Our 150 g hopping toy robot stands on two feet that look like tank treads. One design must serve left and right, 200,000 a year.

Datum: the ankle axis, where it leaves the leg's flat shoulder. From there a splined stub stands out 6.8 mm, with 36 teeth between diameters 16.0 and 17.4, one tooth pointing up the leg. Inside it two springy prongs go further: neck diameter 6.2, barbs 7.2, catching face 8.8 mm from the shoulder. A child pushes the foot on and pulls it off by hand.

With the sole flat, the leg must lean 20° forward. The robot's centre of mass is then about 30 mm ahead of the ankle and 75 mm above the floor, and it must stand on a 15° slope. Landings put up to 0.3 N·m on the ankle. Indoor hard floors.

The slope sets the length: the floor contact must reach 30 + 75 × tan 15° = 50 mm ahead of the ankle. With a heel of radius 14.7 and a toe of 9.5 at 66.8 mm centres, it runs from under the ankle to about 67 mm ahead.

Injection-moulded ABS suits a stiff, cheap piece. The foot is 16 mm wide and symmetrical about a 1.6 mm web in its middle, with pockets and a splined socket on both faces, so one mould makes both feet. The socket is 7.2 mm deep, and the stub doesn't bottom. The prongs snap through a 6.4 mm hole in the web, whose far face lies 8.8 mm from the shoulder.

The sole slopes 4.5° to the foot's centre line, so the spline is turned by the same angle. The 20° lean is then exactly two teeth. At 0.3 N·m the 36 teeth carry about 1 N each.

Tread grooves 0.6 mm deep run in from both edges and leave a plain 2.2 mm band, where the mould halves meet.

CAD program (CadQuery, mm):

```python
"""Foot."""

from math import asin, cos, degrees, radians, sin, tan
import cadquery as cq

DRAFT, PIN_DRAFT = 0.6, 1  # on walls; on bores and posts
FOOT_W = 16
FOOT_L = 66.8
HEEL_R, TOE_R = 14.7, 9.5
FOOT_RIM, FOOT_WEB, FOOT_CROWN, FOOT_RIB, FOOT_BLEND = 1.6, 1.6, 1.5, 1.1, 0.7
HEEL_HUB_R = 10.4
TOE_HUB_D, TOE_BORE, TOE_HUB_SUNK = 8.7, 5.3, 1.8
TREADS, TREAD_W, TREAD_DEPTH, TREAD_LAND = 29, 2.2, 0.6, 2.2
SPLINE_TEETH = 36
SPLINE_ROOT = 8
SPLINE_TIP = 8.7
STUD_HOLE_R = 3.2
FOOT_SLOPE = degrees(asin((HEEL_R - TOE_R) / FOOT_L))


def polar(r, angle):
    return (r * cos(radians(angle)), r * sin(radians(angle)))


def spoke(r, angle):
    """A polar vector in the YZ plane."""
    return cq.Vector(0, *polar(r, angle))


def along_x(outline, start, end, angle=DRAFT):
    """An outline drawn out from start to end along X; it shrinks by the draft angle on the way."""
    return cq.Workplane("YZ", origin=(start, 0, 0)).placeSketch(outline).extrude(end - start, taper=angle)


def disc(r, centre=(0, 0)):
    return cq.Sketch().push([centre]).circle(r)


def pear(r0, r1, length, turn=0):
    """Two circles and their tangents; the second lies length up from the first, turned by turn."""
    a = degrees(asin((r0 - r1) / length))
    (x0, y0), (x1, y1) = polar(r0, a), polar(r1, a)
    outline = (
        cq.Sketch()
        .arc((-x0, y0), (0, -r0), (x0, y0))
        .segment((x0, y0), (x1, length + y1))
        .arc((x1, length + y1), (0, length + r1), (-x1, length + y1))
        .segment((-x1, length + y1), (-x0, y0))
        .assemble()
    )
    return outline.moved(cq.Location((0, 0, 0), (0, 0, 1), turn))


def spline(root, tip, start, end, turn=0):
    """A toothed socket from start down to end along X, with sharp corners and drafted flanks."""
    step = 360 / SPLINE_TEETH
    tooth = [(root, -0.38), (tip, -0.12), (tip, 0.12), (root, 0.38)]
    axis = cq.Vector(1, 0, 0)
    mouth = [axis * start + spoke(r, turn + (k + at) * step) for k in range(SPLINE_TEETH) for r, at in tooth]
    inset = (start - end) * tan(radians(DRAFT))
    floor = []
    for i, corner in enumerate(mouth):
        u = (corner - mouth[i - 1]).normalized()
        v = (mouth[(i + 1) % len(mouth)] - corner).normalized()
        floor.append(corner + axis.cross(u + v) * (inset / (1 + u.dot(v))) - axis * (start - end))
    sides = [[mouth[i - 1], mouth[i], floor[i], floor[i - 1]] for i in range(len(mouth))]
    faces = [cq.Face.makeFromWires(cq.Wire.makePolygon(corners, close=True)) for corners in [mouth, floor] + sides]
    return cq.Workplane(obj=cq.Solid.makeSolid(cq.Shell.makeShell(faces)))


def tread_places():
    """Point and outward direction of each tread groove, evenly spaced round the foot from under the toe."""
    run = FOOT_L * cos(radians(FOOT_SLOPE))
    toe_arc, heel_arc = TOE_R * radians(180 - 2 * FOOT_SLOPE), HEEL_R * radians(180 + 2 * FOOT_SLOPE)
    under, over, toe = 270 - FOOT_SLOPE, 90 + FOOT_SLOPE, cq.Vector(0, -FOOT_L, 0)
    for k in range(TREADS):
        s = k * (2 * run + toe_arc + heel_arc) / TREADS
        if s <= toe_arc:
            angle = under - degrees(s / TOE_R)
            point = toe + spoke(TOE_R, angle)
        elif (s := s - toe_arc) <= run:
            angle, point = over, toe + spoke(TOE_R, over) + spoke(s, over - 90)
        elif (s := s - run) <= heel_arc:
            angle = over - degrees(s / HEEL_R)
            point = spoke(HEEL_R, angle)
        else:
            angle, point = under, spoke(HEEL_R, under) + spoke(s - heel_arc, under - 90)
        yield point, spoke(1, angle)


def make_foot():
    """A rigid foot in the shape of a snowmobile track, the same on both faces. Origin: the heel's centre."""
    face, web, toe = FOOT_W / 2, FOOT_WEB / 2, (-FOOT_L, 0)
    panel = (
        pear(HEEL_R - FOOT_RIM, TOE_R - FOOT_RIM, FOOT_L, 90)
        .push([(0, 0)])
        .circle(HEEL_R + 0.2, mode="s")
        .reset()
        .push([toe])
        .circle(TOE_R + 0.2, mode="s")
        .reset()
        .clean()
        .vertices()
        .fillet(1)
        .reset()
    )
    foot = along_x(pear(HEEL_R, TOE_R, FOOT_L, 90), 0, face, FOOT_CROWN)
    for pocket in (panel, disc(HEEL_R - FOOT_RIM), disc(TOE_R - FOOT_RIM, toe)):
        foot = foot.cut(along_x(pocket, face, web, 1).faces("<X").edges().fillet(FOOT_BLEND))
    foot = foot.union(along_x(disc(HEEL_HUB_R + 0.1), web, face))
    foot = foot.faces(">X").edges().fillet(0.4)
    toe_hub = along_x(disc(TOE_HUB_D / 2, toe), web, face - TOE_HUB_SUNK, PIN_DRAFT)
    foot = foot.union(toe_hub.faces(">X").edges().fillet(0.4))
    for y, hub, ring in ((0, HEEL_HUB_R, HEEL_R), (-FOOT_L, TOE_HUB_D / 2, TOE_R)):
        inner, outer = hub - 0.5, ring - 1.1
        ribs = (
            cq.Workplane("YZ", origin=(web, y, 0))
            .polarArray((inner + outer) / 2, 45, 360, 4)
            .rect(outer - inner, FOOT_RIB)
            .extrude(face - 4 - web, taper=DRAFT)
        )
        foot = foot.union(ribs)
    foot = foot.cut(along_x(disc(TOE_BORE / 2, toe), face, web, PIN_DRAFT))

    # Socket for the leg's spline, with a hole in its floor for the catch
    foot = foot.cut(spline(SPLINE_ROOT + 0.1, SPLINE_TIP, face, web, -FOOT_SLOPE))
    foot = foot.cut(
        cq.Workplane(
            obj=cq.Solid.makeCone(
                SPLINE_ROOT - 0.1, SPLINE_TIP + 0.1, 0.6, pnt=cq.Vector(face - 0.6, 0, 0), dir=cq.Vector(1, 0, 0)
            )
        )
    )
    foot = foot.cut(cq.Workplane("YZ").circle(STUD_HOLE_R).extrude(web))

    # Tread grooves run in from the edge
    groove = (
        cq.Workplane("XY", origin=((TREAD_LAND + TREAD_W) / 2, 0, 0))
        .placeSketch(pear(TREAD_W / 2, TREAD_W / 2 + 0.15, face, -90))
        .extrude(1)
        .val()
    )
    lean = radians(FOOT_CROWN)
    floors = [
        cq.Plane(
            point - out * TREAD_DEPTH,
            cq.Vector(cos(lean), 0, 0) - out * sin(lean),
            out * cos(lean) + cq.Vector(sin(lean), 0, 0),
        )
        for point, out in tread_places()
    ]
    foot = foot.cut(cq.Workplane(obj=cq.Compound.makeCompound([groove.moved(floor.location) for floor in floors])))
    return foot.union(foot.mirror("YZ"))


result = make_foot()
```
